- Shelters a drone's radio and remote-stop receiver, and carries the stop button. It hangs under an arm, and must let radio waves through.
- Datum: centre of the open top, z up. A metal lid, 72 × 160 with 7 mm corners, closes it on a 1.5 gasket; M4 screws from above at (±29, ±73). The lead from the hub comes in through the lid, at (0, 50).
- From the lid hangs a radio, 48 × 36 × 86 deep, at y −40.
- On the floor lies a receiver, 40 × 64 × 18, at y 25 on 4 mm of foam.
- Button: 16 mm thread in the +y end, 34 deep behind the panel, 70 below the top.
- The hub's wall is 43 from the centre on one side.
- Sun, rain, spray, vibration; water that gets in must get out.
- 60 a year.

Radio waves rule out metal, and 60 boxes a year don't pay for a mould. So the box is printed, in ASA because it stands in the sun.

It follows the lid, 72 × 160, which leaves 7 mm to the hub. The depth is 128. Under the 86 mm radio that leaves room for leads, and the button sits well above the receiver.

The box is printed standing on its floor. The 2.5 walls rise upright, and the four 13 mm corner columns run from floor to rim, so they need no support. Each column takes an M4 heat-set insert at the top, because threads cut in printed plastic would wear out. The inserts' holes are 5.6, which the usual M4 insert wants: a hole of 5.0 would be 0.6 too tight, and in it the insert starts crooked and pushes melted plastic up onto the gasket's seat. That leaves 3.7 of the column round each hole. The rim between them is a flat seat for the gasket.

The button's hole is 16.4. A 3 mm drain opens through the floor under the radio, away from the receiver. A shallow V groove and three low ribs at each end mark off the top band.

The model, in CadQuery:

```python
"""Radio box."""

import cadquery as cq

BOX_W, BOX_L, BOX_H, BOX_WALL, BOX_R, BOX_COLUMN = 72, 160, 128, 2.5, 7, 6.5
BOX_BAND = 20
BOX_SEAM = 0.6
BOX_RIB_X = (-20, 0, 20)
BOX_DRAIN = 3
STOP_HOLE, STOP_DROP = 16, 70


def both(size):
    return (-size, size)


def outline(z, inset):
    """The box's rounded outline at height z, drawn in by inset."""
    plan = cq.Sketch().rect(BOX_W - 2 * inset, BOX_L - 2 * inset).vertices().fillet(BOX_R - inset)
    return plan.moved(cq.Location((0, 0, z)))


BOX_COLUMNS = [(x, y) for x in both(BOX_W / 2 - BOX_R) for y in both(BOX_L / 2 - BOX_R)]
RADIO_BOLTS = [(x, -40) for x in both(15)]

seam = ((-BOX_BAND - 1, 0), (-BOX_BAND, BOX_SEAM), (1 - BOX_BAND, 0))  # a V under the top band
sections = [outline(z, inset) for z, inset in ((-BOX_H, 1), (1 - BOX_H, 0), *seam, (0, 0))]
box = cq.Workplane("XY").placeSketch(*sections).loft(ruled=True)

half = [(BOX_L / 2, 2 - BOX_BAND), (BOX_L / 2 + 1, 4 - BOX_BAND), (BOX_L / 2 + 1, -4), (BOX_L / 2, -2)]
for x in BOX_RIB_X:
    rib = (
        cq.Workplane("YZ", origin=(x, 0, 0))
        .polyline([*half, *[(-y, z) for y, z in half[::-1]]])
        .close()
        .extrude(2, both=True)
    )
    box = box.union(rib)

floor = cq.Workplane("XY", origin=(0, 0, BOX_WALL - BOX_H))
cavity = (
    floor.box(BOX_W - 2 * BOX_WALL, BOX_L - 2 * BOX_WALL, BOX_H - BOX_WALL, centered=(True, True, False))
    .edges("|Z")
    .fillet(BOX_R - BOX_WALL)
)
columns = floor.pushPoints(BOX_COLUMNS).circle(BOX_COLUMN).extrude(BOX_H - BOX_WALL)
inserts = cq.Workplane("XY").pushPoints(BOX_COLUMNS).circle(5.6 / 2).extrude(-9)  # heat-set insert M4
box = box.cut(cavity).union(columns).cut(inserts)

stop_hole = (
    cq.Workplane("XZ", origin=(0, BOX_L / 2, -STOP_DROP))
    .circle((STOP_HOLE + 0.4) / 2)
    .extrude(BOX_WALL + 1)
)
drain = (
    cq.Workplane("XY", origin=(0, RADIO_BOLTS[0][1], -BOX_H))
    .circle(BOX_DRAIN / 2)
    .extrude(BOX_WALL + 1)
)

result = box.cut(stop_hole).cut(drain)
```
